We need the lower long member for each side of a floor-standing machine base. It runs level between two upright legs of 50 mm square steel tube whose facing sides are 1,100 mm apart. A 3 mm steel deck lies on top of it, with its underside 260 mm above the floor. A 60 mm square cross-member meets its inner side, centred 858 mm from one leg and level with the deck's underside; it brings down up to 2 kN.

There is no room for diagonals, so this member also keeps the legs square: allow 300 N m at each end. Leave at least 95 mm clear above the floor, and stay within the legs' 50 mm width. The base stands indoors and is painted after assembly. 40 a year.

With no diagonals, stiffness at the legs matters more than strength, so I use the height on offer. The deck and the sweeping gap leave 165 mm; a 150 x 40 x 3 mm tube fits and leaves 110 mm below it. It is about 7.5 times as stiff upright as a 60 x 60 x 3 tube.

Stress is low: 2 kN at 858 mm gives 2,000 x 858 x 242/1,100 = 378,000 N mm, and over a section modulus of 35,500 mm³, with the corners rounded, that is 11 MPa. The 300 N m at the ends adds 8 MPa.

S235 tube is sawn square to 1,100 mm and welded to the legs all round. That would seal it, so a 5 mm hole in one narrow face, 80 mm from the end, lets the hot air out. The 40 mm width leaves 5 mm of leg on each side for the weld. That strip is the leg's rounded corner: at 8 mm radius the flat is 34 mm wide, so the joint gapes about 0.6 mm at the rail's sides, and the weld must fill it.

The part in FreeCAD (millimetres):

```python
"""Side rail, drawn on end: z runs along it from the leg that is 858 mm from the cross-member, and y is up in the machine, so the vent faces the floor."""

import FreeCAD as App
import Part
from FreeCAD import Vector

Y = Vector(0, 1, 0)
BASE_L = 1200
LEG = (50, 50, 4)
LOW_RAIL = (40, 150, 3)
VENT = 5  # lets the air out of a tube that is welded shut


def hole(at, along, d, depth):
    """A hole from at."""
    return Part.makeCylinder(d / 2, depth, at, along)


def rounded_bar(w, h, r, length):
    """A solid bar up z with rounded corners."""
    bar = Part.makeBox(w, h, length, Vector(-w / 2, -h / 2, 0))
    corners = [e for e in bar.Edges if e.BoundBox.ZLength > length / 2]
    return bar.makeFillet(r, corners)


def tube(size, length):
    """A rectangular hollow section up z."""
    w, h, wall = size
    outer = rounded_bar(w, h, 2 * wall, length)
    inner = rounded_bar(w - 2 * wall, h - 2 * wall, wall, length)
    return outer.cut(inner)


size = LOW_RAIL
length = BASE_L - 2 * LEG[0]

piece = tube(size, length)
piece = piece.cut(hole(Vector(0, -size[1] / 2, 80), Y, VENT, size[2]))

result = piece
Part.show(result)
```
